One gear has to turn two wheels at once in a robot's wheel pod. The wheel gears are acetal, module 1, 20 degrees, with 42 teeth, each 0.14 mm thin for backlash, and 43.8 mm across the tips. Their axles lie 39 mm from your shaft, one on each side, and may stand up to 0.3 mm too close.

Levels count outward from the pod plate. A bush ends at 1.5 mm, the wheel gears lie from 2.15 to 7.15 mm, and the wheels, which overlap your gear, begin at 7.15 mm. The steel shaft is 5.95 mm in diameter. From 2.3 mm outward it has two flats, 4 mm across. A loose collar outside keeps the gear in place, and it must slide off by hand for service.

The stalled torque is 0.35 N m. Grease is allowed; dust gets in. Two a year.

Centres of 39 mm with a 42-tooth mate fix 36 teeth at module 1. My tips, like the mates', are 0.1 mm short: 37.8 mm across, with 0.35 mm of root clearance. My teeth are 0.14 mm thin too, so axles 0.3 mm too close still run free.

The gear is 4 mm wide, from 2.3 to 6.3 mm. It stays within the wheel gears' faces and 0.85 mm clear of the wheels. At stall the teeth carry 0.35 / 0.018 = 19 N. Even if one mesh takes it all, that is 19 / (4 x 1 x 0.38) = 13 MPa, so acetal is enough.

A slot of 4.05 x 6 mm fits both flats and slides off by hand. The flats press on it with about 27 MPa at their edges at stall. Its corners have a 0.8 mm radius, so a small cutter can make it in the same set-up as the blank. The teeth are then hobbed.

The part in build123d (millimetres):

```python
"""Drive gear. z runs outward from its inner face, which lies 2.3 mm from the pod plate."""

import math
from collections import namedtuple
from build123d import *

def polar(centre, radius, angle):
    return centre[0] + radius * math.cos(math.radians(angle)), centre[1] + radius * math.sin(math.radians(angle))


RUN = 0.05  # a shaft is so much under the bore that it runs in
Gear = namedtuple("Gear", "module teeth shift topped", defaults=(0,))
TOPPED = 0.1  # off the tips in the wheel trains, whose axles stand on screws: a pair runs free with its centres 0.35 too close
DRIVE_GEAR = Gear(1, 36, 0, TOPPED)
PRESSURE_ANGLE = 20
THINNING = {1: 0.14, 0.5: 0.07}  # off each tooth for backlash, by module


def tip_d(gear):
    return gear.module * (gear.teeth + 2 + 2 * gear.shift) - 2 * gear.topped


def root_d(gear):
    return gear.module * (gear.teeth - 2.5 + 2 * gear.shift)


IDLER_W = 4
Bush = namedtuple("Bush", "bore outside length flange thickness")
BUSH_6 = Bush(6, 8, 4, 12, 1)
FLAT_AT = 2


def toothed(gear):
    """The section of a spur gear, with a tooth on +x."""
    angle = math.radians(PRESSURE_ANGLE)
    pitch = gear.module * gear.teeth / 2
    base, root, tip = pitch * math.cos(angle), root_d(gear) / 2, tip_d(gear) / 2
    thick = gear.module * (math.pi / 2 + 2 * gear.shift * math.tan(angle)) - THINNING[gear.module]

    def flank(radius, middle, hand):
        roll = math.acos(min(base / radius, 1))
        return polar((0, 0), radius, middle + hand * math.degrees(thick / (2 * pitch) + math.tan(angle) - angle - math.tan(roll) + roll))

    low, step, edges = (base if base > root + 0.1 else root), 360 / gear.teeth, []
    for middle in (k * step for k in range(gear.teeth)):
        for hand in (-1, 1):
            edges.append(Edge.make_three_point_arc(*(flank(r, middle, hand) for r in (low, (low + tip) / 2, tip))))
            if low > root:
                edges.append(Edge.make_line(flank(root, middle, hand), flank(low, middle, hand)))
        edges.append(Edge.make_three_point_arc(flank(tip, middle, -1), polar((0, 0), tip, middle), flank(tip, middle, 1)))
        edges.append(Edge.make_line(flank(root, middle, 1), flank(root, middle + step, -1)))
    return Face(Wire(edges))


def drive_gear_bore():
    """A slot that takes both flats of the output shaft; its corners are round for the cutter."""
    with BuildSketch() as bore:
        RectangleRounded(2 * FLAT_AT + RUN, BUSH_6.bore, 0.8)
    return bore.sketch


with BuildPart() as gear:
    with BuildSketch():
        add(toothed(DRIVE_GEAR))
        add(drive_gear_bore(), mode=Mode.SUBTRACT)
    extrude(amount=IDLER_W)

result = gear.part
```
